- Seals the rear cover of a robot's elbow against dust and splashes.
- Datum: elbow axis, in the plane of the joint; y across, z up.
- The housing's rim and the cover's rim share one outline, about 83 mm wide and 100 mm high, from z = -35 to 66, with crowned sides and round corners. The housing's wall is 5 mm.
- Four M3 screws at (±34, 42) and (±30, -20), each in a steel sleeve 4 mm across that crosses the joint.
- The sleeves hold the rims 1 mm apart.
- The screws' wells in the cover are open to the outside, so water reaches the sleeves.
- The cover is moulded plastic and cannot press hard.
- 1,000 a year; renewed when the cover has been off.

Water can stand round the sleeves, so a ring with ordinary closed holes would seal in the wrong place. This one passes inside each screw. A slot 4.4 mm wide runs from the sleeve out to the edge, and a bridge of material nearly 3 mm wide goes round behind it. The screws are then outside the seal, where the water is.

Elsewhere the band is between 4 and 5 mm wide and follows the common outline of the two rims.

A plastic cover would bow over solid rubber, so I choose closed-cell foam, 1.5 mm thick; open cells would soak up the water and pass it on. The sleeves squeeze it by a third, to 1 mm, each time the cover goes back on. It is cut from sheet on a steel-rule die, which costs little and handles the slots and curves in one stroke.

The part in build123d (millimetres):

```python
"""Elbow gasket, drawn flat from the elbow axis: x runs across, y up, and z through its thickness."""

import functools
import math
from build123d import *

ELBOW_Z = 35


def round_row(x, r, mid=0):
    return (x, r, mid - r, mid + r, r * (1 - math.sin(math.pi / 8)), 22.5, 22.5)


GASKET_T = 1.5
GASKET_GAP = 1
GASKET_W = 4
LIMITERS = {2.5: (2.7, 3.4), 3: (3.2, 4)}
NECK_R = 46
SEAM_X = 152
ELBOW_BACK = -54
ELBOW_ROWS = ((-72, 27, -17, 47, 19, 18, 18), (-66, 36, -27, 58, 22, 14, 16), (ELBOW_BACK, 42, -35, 66, 24, 11, 16), (-30, 45, -41, 74, 27, 10, 19), (0, 46, -43, 79, 29, 10, 20), (45, 46, -42, 81, 30, 10, 21),
              (80, 46, -38, 81, 29, 11, 21), (104, 46, -29, 81, 29, 15, 22), round_row(SEAM_X - 19, NECK_R, ELBOW_Z), round_row(SEAM_X + 38, NECK_R, ELBOW_Z))
ELBOW_COVER_SCREWS = ((34, 42, 10), (-34, 42, 170), (30, -20, -40), (-30, -20, 220))  # y, z, and the way in which the well opens


def rear(x, y=0, z=0):
    """Looks to -x; its x and y are the link's -y and z."""
    return Plane((x, y, z), (0, -1, 0), (-1, 0, 0))


def outline(points, r=0):
    face = Face(Wire.make_polygon(points))
    face = face if face.normal_at().Z > 0 else Face(Wire.make_polygon(points[::-1]))
    return face.fillet_2d(r, face.vertices()) if r else face


def oblong(x0, x1, y0, y1, r=0):
    return outline([(x0, y0), (x1, y0), (x1, y1), (x0, y1)], r)


def slab(plane, face, z0, z1):
    return Solid.extrude(plane.offset(z0) * face, plane.z_dir * (z1 - z0))


def beyond(plane):
    return slab(plane, oblong(-700, 700, -700, 700), 0, 700)


def section(x, w, z0, z1, corner, side, crown):
    """A link's outline across x: four crowned sides and four corners, each tangent to the next."""
    mid, h = (z0 + z1) / 2, (z1 - z0) / 2
    ts, tt = math.tan(math.radians(side)), math.tan(math.radians(crown))
    a = (w - (h - corner) * ts / 2, h - corner)
    b = (w - corner, h - (w - corner) * tt / 2)
    rise = (b[1] - a[1] - (a[0] - b[0]) * tt) / (1 - ts * tt)
    knee = (a[0] - rise * ts, a[1] + rise)
    half = [(a[0], -a[1]), (2 * w - a[0], 0), a, knee, b, (0, 2 * h - b[1]), (-b[0], b[1]), (-knee[0], knee[1])]
    ring = [Vector(x, s * y, mid + s * z) for s in (1, -1) for y, z in half]
    return Wire([Edge.make_bezier(ring[k], ring[k + 1], ring[(k + 2) % 16]) for k in range(0, 16, 2)])


def even(rows, step):
    """Rows at even steps, on curves that pass through the given ones and never overshoot them."""
    steps = [math.hypot(b[0] - a[0], max(abs(v - u) for u, v in zip(a[1:4], b[1:4]))) for a, b in zip(rows, rows[1:])]
    rates = [[(v - u) / h for u, v in zip(a, b)] for a, b, h in zip(rows, rows[1:], steps)]
    slopes = [rates[0], *([2 * p * q / (p + q) if p * q > 0 else 0 for p, q in zip(a, b)] for a, b in zip(rates, rates[1:])), rates[-1]]
    out, count = [], round(sum(steps) / step)
    for i in range(count + 1):
        s, k = i * sum(steps) / count, 0
        while k < len(steps) - 1 and s > steps[k]:
            s, k = s - steps[k], k + 1
        t, h = s / steps[k], steps[k]
        out.append([(1 + 2 * t) * (1 - t) ** 2 * a + t * (1 - t) ** 2 * h * p + t * t * (3 - 2 * t) * b + t * t * (t - 1) * h * q for a, b, p, q in zip(rows[k], rows[k + 1], slopes[k], slopes[k + 1])])
    return out


@functools.cache
def body(rows, wall=0, barrel=False, step=12):
    """A smooth solid along x through the rows; with wall, the room inside it; with barrel, its far end is round about y."""
    rows = even(rows, step)
    near = [(rows[max(k - 1, 0)], rows[min(k + 1, len(rows) - 1)]) for k in range(len(rows))]
    thick = [[wall * math.hypot(1, (b[i] - a[i]) / (b[0] - a[0])) for i in (1, 2, 3)] for a, b in near]
    rows = [(r[0], r[1] - t[0], r[2] + t[1], r[3] - t[2], r[4] - 0.62 * wall, r[5], r[6]) for r, t in zip(rows, thick)]
    solid = Solid.make_loft([section(*r) for r in rows])
    if barrel:
        end = Face(section(*rows[-1])).split(Plane.XY)
        solid = solid.fuse(Solid.revolve(end, 180, Axis((rows[-1][0], 0, 0), (0, 1, 0))), tol=1e-4)
    return solid


skin = body(ELBOW_ROWS, step=9)
inside = body(ELBOW_ROWS, GASKET_W, step=9)
plane = rear(ELBOW_BACK - GASKET_GAP)
screws = ELBOW_COVER_SCREWS

edge, hole = (plane.to_local_coords((solid & beyond(plane)).faces().filter_by(plane).sort_by_distance(plane.origin)[0]) for solid in (skin, inside))
notch = LIMITERS[3][1] / 2 + 0.2
with BuildPart() as ring:
    with BuildSketch():
        add(edge)
        with BuildSketch(mode=Mode.SUBTRACT):
            add(hole)
            add([oblong(-5, 12, -5, 5, 4.5).rotate(Axis.Z, way).translate((x, y)) for x, y, way in screws], mode=Mode.SUBTRACT)
        add([oblong(-notch, 20, -notch, notch, notch - 0.2).rotate(Axis.Z, way).translate((x, y)) for x, y, way in screws], mode=Mode.SUBTRACT)
    extrude(amount=GASKET_T, dir=(0, 0, 1))

result = ring.part
```
